Design the pin on which the levelling rods and the spring balancer of a palletizing robot turn. One pattern is to serve all six places.

Datum: the machined face of the part that carries the pin.
- Socket: 40 mm H7, 14 mm deep, with an M16 thread beyond its floor. On the wrist it is 76 mm wide instead, and a steel foot on the collar fills it, bored 40.15 mm for the pin.
- On the pin: a spacing collar and bearings with 40 mm bores, 54 mm in all above the face. They have to be clamped end to end.
- Worst load: the balancer's 16.8 kN across the pin, 40 mm above the face, rising and falling at every cycle.
- Bearings are fitted by hand and must come off again in the field.
- A cap or cover may pass close over the end, so no screw head may stand proud.
- 1,200 a year.

The pin stands out from one side only, so it bends like a cantilever. Screwing it down through its middle clamps the bearings and holds it in the socket with one M16 × 80.

At the face the load gives 16.8 kN × 40 mm = 672 N m. With a 17.5 mm hole, the 40 mm section has 6,050 mm³, so the stress is 111 MPa. 42CrMo4 leaves room for fatigue.

The journal is 39.98 mm, ground to between 39.975 and 39.985 mm. A bearing's bore may be as small as 39.988 mm, and would bind by 0.002 mm on a journal of 39.99 mm. This one leaves it at least 0.003 mm, so that rings and socket slide on by hand. It enters the socket 13 mm of the 14. That last millimetre makes sure the screw's force passes through bearings and collar, not from the pin's end straight into the socket's floor.

The head is 50 mm across and 5 thick and bears on the last inner ring. A 25.5 mm counterbore, 17 deep, hides the 16 mm screw head. The outer corners have 0.8 mm chamfers to lead it in. It is turned, ground and blackened.

The part in build123d (millimetres):

```python
"""Pivot pin."""

from build123d import *

CLEAR = {3: 3.4, 4: 4.5, 6: 6.6, 8: 9, 10: 11, 12: 13.5, 16: 17.5, 20: 22}


def stepped(outside, inside=(), edge=0.5):
    """The profile of a turned piece from its steps (diameter, from, to), in rising z, with the outer corners chamfered."""
    points = [(d / 2, z) for d, z0, z1 in outside for z in (z0, z1)]
    bottom, top = points[0][1], points[-1][1]
    bore = [(d / 2, z) for d, z0, z1 in (inside or [(0, bottom, top)]) for z in (z0, z1)]
    points += bore[::-1]
    profile = []
    for before, corner, after in zip(points[-1:] + points, points, points[1:] + points[:1]):
        a, b = Vector(*corner) - Vector(*before), Vector(*after) - Vector(*corner)
        size = min(edge, a.length / 2.5, b.length / 2.5)
        if size and corner[0] and a.cross(b).Z > 0:
            profile += [tuple(Vector(*corner) - a.normalized() * size)[:2], tuple(Vector(*corner) + b.normalized() * size)[:2]]
        else:
            profile.append(corner)
    return profile


PIN_D, COLLAR_D, SOCKET_DEPTH, PIN_HEAD = 40, 50, 14, 5
PIN_GRIP = 54  # from the seat's face to the pin's head
PIN_JOURNAL = PIN_D - 0.02  # ground to within 0.005 either way: slides by hand into the smallest bearing bore, 39.988
PIN_TOP = PIN_GRIP + PIN_HEAD
PIN_SINK = 17
PIVOT_PIN = stepped([(PIN_JOURNAL, 1 - SOCKET_DEPTH, PIN_GRIP), (COLLAR_D, PIN_GRIP, PIN_TOP)], [(CLEAR[16], 1 - SOCKET_DEPTH, PIN_TOP - PIN_SINK), (25.5, PIN_TOP - PIN_SINK, PIN_TOP)], 0.8)
profile = PIVOT_PIN
arc = 360

with BuildPart() as solid:
    with BuildSketch(Plane.XZ):
        Polygon(*profile, align=None)
    revolve(axis=Axis.Z, revolution_arc=arc)

result = solid.part
```
